On a robot's tool flange, a round electrical socket needs a frame that fills the recess around it. The recess has a flat floor 30.6 x 20.6 mm with fully rounded ends, and an M12 x 1 thread in its centre, through a wall 6 mm thick. The socket has a threaded shank 9 mm long under a head 16 mm in diameter and 8 mm high, and its head must clamp the frame. The frame may rise at most 10 mm above the floor, so that the plug still closes on the head. It sees only knocks and the pull of a hand on the plug, indoors among cardboard dust. Make 80 a year.

The socket's shank is 9 mm long and the threaded wall 6 mm thick. A floor 3 mm thick under the head takes up the difference, so the thread is engaged over the whole wall. The same screw action holds the bezel, which needs no fastener of its own.

Outside it measures 30 x 20 mm with round ends, 0.3 mm smaller than the recess on each side. That leaves room for paint, and the long shape stops it from turning. It is 9 mm high, so the socket's head stands 2 mm proud for the plug. The head sits in a 16.6 mm counterbore, which leaves 1.7 mm of wall at the sides; the shank passes a 12.4 mm hole. The upper edge is rounded by 1 mm.

At 80 a year a mould doesn't pay, so it is printed in PA12 powder, which is tough enough for knocks, and painted.

The part in FreeCAD (millimetres):

```python
"""Socket bezel."""

import FreeCAD as App
import Part
from FreeCAD import Vector

BEZEL, BEZEL_SEAT = (30, 20, 9), 3  # round the tool socket


def holes(p, places, d, depth):
    """Holes down from each place."""
    for place in places:
        p = p.cut(Part.makeCylinder(d / 2, depth, place - Vector(0, 0, depth)))
    return p


length, width, height = BEZEL
r = width / 2
x = length / 2 - r

slot = Part.Wire([
    Part.LineSegment(Vector(-x, -r, 0), Vector(x, -r, 0)).toShape(),
    Part.Arc(Vector(x, -r, 0), Vector(x + r, 0, 0), Vector(x, r, 0)).toShape(),
    Part.LineSegment(Vector(x, r, 0), Vector(-x, r, 0)).toShape(),
    Part.Arc(Vector(-x, r, 0), Vector(-x - r, 0, 0), Vector(-x, -r, 0)).toShape(),
])
p = Part.Face(slot).extrude(Vector(0, 0, height))
p = p.makeFillet(1, [e for e in p.Edges if e.CenterOfMass.z > height - 0.001])
p = holes(p, [Vector(0, 0, height)], 16.6, height - BEZEL_SEAT)
p = holes(p, [Vector(0, 0, BEZEL_SEAT)], 12.4, BEZEL_SEAT)

result = p
Part.show(result)
```
